This housing encloses the worm drive of a robot's arm, outdoors, 40 a year; sizes count from the turret cheek's face and the shoulder's axis, angles as seen from outside with the worm at -90°. The cheek has an 87 mm spigot 3 high, four M4 threads on a 96 mm circle at -15, 55, 125 and 195°, and a 3 mm pin on that circle at -60°; the wheel is 85 mm across and ends 30 mm from the face, where a 47 × 12 bearing follows. The worm's axis lies 50 mm from the shoulder's and 22 mm from the face, in two 28 × 8 bearings whose outer ends are 72 mm apart, with a cover at each end on four M3 screws 34 mm square; a cable reel's bracket takes three M5 screws on a 62 mm circle at 0, 120 and 180° on the back, and the drive peaks at 95 N·m on a 40 mm pitch radius.

At peak the worm pushes along its axis with 95 / 0.04 = 2,375 N, so wheel and worm must stay in line under load. I put both in one block of 6061, milled from four sides, with no joint between them.

The wheel's room is an 87 mm bore, 31 deep, which also fits the cheek's spigot and clears the wheel by 1 mm. The drum round it is 93 mm across. Its 3 mm wall is too thin for screws, so they pass through bosses of 5.5 mm radius over the full 46 mm length.

The worm lies in a straight-sided barrel 78 mm long, which reaches 20 mm beyond the worm's axis. One bore of 28 mm runs right through, so both bearing seats are cut in a single pass and line up. The bearings lie 3 mm inside the barrel's ends, which leaves room for the covers to centre in the same bore. Behind the wheel's room 15 mm of metal remains, enough for the main bearing's seat and for M5 threads 9 deep.

The model, in FreeCAD:

```python
"""Worm housing."""

import math
import FreeCAD as App
import Part
from FreeCAD import Vector

X = Vector(1, 0, 0)
Z = Vector(0, 0, 1)
PITCH = {2: 0.4, 3: 0.5, 4: 0.7, 5: 0.8, 6: 1, 8: 1.25, 12: 1.5}
CLEAR = {2: 2.4, 3: 3.4, 4: 4.5, 5: 5.5, 6: 6.6}
COUNTERBORE = {3: 6.5, 4: 8, 5: 10, 6: 11}
EDGE = 0.5  # lead-in chamfer
BEARINGS = {608: (8, 22, 7), 695: (5, 13, 4), 6002: (15, 32, 9), 6005: (25, 47, 12), 6801: (12, 21, 5), "F6802": (15, 24, 5), 6804: (20, 32, 7), 7001: (12, 28, 8)}  # ISO 15: bore, outside, width
SEAT_PRESS = 0.01  # the middle of M7
SEATS = {size: round(outside - SEAT_PRESS, 2) for size, (_, outside, _) in BEARINGS.items()}
DOWEL_FIT = 0.02
PIN_SLIPS = {d: round(d + DOWEL_FIT, 2) for d in (3, 4, 5, 6)}
SHOULDER_DRIVE = dict(module=2, teeth=40, worm_d=20, drum_d=93, bore=87, pocket=31, pcd=96, screw_angles=(-15, 55, 125, 195), dowel_angle=-60)  # GOST 2144, centres 50
DRUM_L = 46
DRUM_BOSS_R = 5.5
DRUM_FILLET = 6.5
BARREL, BARREL_HALF, BARREL_SCREWS, WORM_Z = 40, 39, 34, 22
WHEEL_TO = 30
DRUM_BACK_ANGLES, DRUM_BACK_PCD = (0, 120, 180), 62


def polar(radius, angle, z=0):
    return Vector(radius * math.cos(math.radians(angle)), radius * math.sin(math.radians(angle)), z)


def corners(width, height):
    return [(i * width / 2, j * height / 2) for i in (-1, 1) for j in (-1, 1)]


def arc(start, middle, end):
    return Part.Arc(start, middle, end).toShape()


def fillet(start, centre, end):
    """A fillet arc of the outline."""
    towards = (start - centre) + (end - centre)
    return arc(start, centre + towards * (DRUM_FILLET / towards.Length), end)


def hole(d, depth, points, way=-Z):
    """Plain holes from the points along way."""
    return [Part.makeCylinder(d / 2, depth, p, way) for p in points]


def lead_in(d, points, way=-Z, size=EDGE):
    return [Part.makeCone(d / 2 + size, d / 2 - 0.1, size + 0.1, p, way) for p in points]


def seat(d, depth, points, way=-Z):
    """A bored seat with its lead-in."""
    return hole(d, depth, points, way) + lead_in(d, points, way)


def blind_thread(m, depth, points, way=-Z):
    return hole(m, depth, points, way) + hole(round(m - PITCH[m], 1), depth + 2 * PITCH[m], points, way)


def counterbored(m, depth, sunk, points, way=-Z):
    return hole(CLEAR[m], depth, points, way) + hole(COUNTERBORE[m], sunk, points, way)


DRUM_BACK_SCREWS = [polar(DRUM_BACK_PCD / 2, a, DRUM_L) for a in DRUM_BACK_ANGLES]


def centres(gearing):
    return (gearing["worm_d"] + gearing["module"] * gearing["teeth"]) / 2


def drum_screws(gearing, z=0):
    return [polar(gearing["pcd"] / 2, angle, z) for angle in gearing["screw_angles"]]


def drum_dowel(gearing):
    return polar(gearing["pcd"] / 2, gearing["dowel_angle"])


gearing = SHOULDER_DRIVE

radius, worm_y = gearing["drum_d"] / 2, -centres(gearing)
bottom = worm_y - BARREL / 2

# the fillets' centres lie on a circle of radius reach round the drum
reach = radius + DRUM_FILLET
shoulder = -math.sqrt(reach ** 2 - (BARREL_HALF + DRUM_FILLET) ** 2)
shoulder_angle = math.degrees(math.asin(shoulder / reach))
screw_r = gearing["pcd"] / 2
boss_turn = math.degrees(math.acos((reach ** 2 + screw_r ** 2 - (DRUM_BOSS_R + DRUM_FILLET) ** 2) / (2 * reach * screw_r)))

right, left = Vector(BARREL_HALF, shoulder, 0), Vector(-BARREL_HALF, shoulder, 0)
bottom_right, bottom_left = Vector(BARREL_HALF, bottom, 0), Vector(-BARREL_HALF, bottom, 0)
plan = [
    Part.LineSegment(left, bottom_left).toShape(),
    Part.LineSegment(bottom_left, bottom_right).toShape(),
    Part.LineSegment(bottom_right, right).toShape(),
    fillet(right, polar(reach, shoulder_angle), polar(radius, shoulder_angle)),
]
angle = shoulder_angle
for screw_angle in gearing["screw_angles"]:  # a thin drum has bosses for its screws
    before, after = screw_angle - boss_turn, screw_angle + boss_turn
    boss = polar(screw_r, screw_angle)
    boss_start, boss_end = [
        boss + (polar(reach, a) - boss) * (DRUM_BOSS_R / (DRUM_BOSS_R + DRUM_FILLET)) for a in (before, after)
    ]
    plan += [
        arc(polar(radius, angle), polar(radius, (angle + before) / 2), polar(radius, before)),
        fillet(polar(radius, before), polar(reach, before), boss_start),
        arc(boss_start, polar(screw_r + DRUM_BOSS_R, screw_angle), boss_end),
        fillet(boss_end, polar(reach, after), polar(radius, after)),
    ]
    angle = after
last = 180 - shoulder_angle
plan += [
    arc(polar(radius, angle), polar(radius, (angle + last) / 2), polar(radius, last)),
    fillet(polar(radius, last), polar(reach, last), left),
]
part = Part.Face(Part.Wire(plan)).extrude(Z * DRUM_L)

pocket = gearing["pocket"]
cuts = seat(gearing["bore"], pocket, [Vector(0, 0, 0)], Z)
cuts += seat(SEATS[6005], WHEEL_TO + BEARINGS[6005][2] - pocket, [Vector(0, 0, pocket)], Z)
cuts += hole(BEARINGS[6005][1] - 5, DRUM_L, [Vector(0, 0, DRUM_L)])
cuts += counterbored(4, DRUM_L, 4, drum_screws(gearing, DRUM_L))
cuts += hole(PIN_SLIPS[3], 7.5, [drum_dowel(gearing)], Z)
cuts += blind_thread(5, 9, DRUM_BACK_SCREWS)
for side in (-1, 1):
    inward = Vector(-side, 0, 0)
    cuts += seat(SEATS[7001], BARREL_HALF, [Vector(side * BARREL_HALF, worm_y, WORM_Z)], inward)
    cuts += blind_thread(3, 7, [Vector(side * BARREL_HALF, worm_y + y, WORM_Z + z) for y, z in corners(BARREL_SCREWS, BARREL_SCREWS)], inward)

for tool in cuts:
    part = part.cut(tool)

result = part.removeSplitter()
Part.show(result)
```
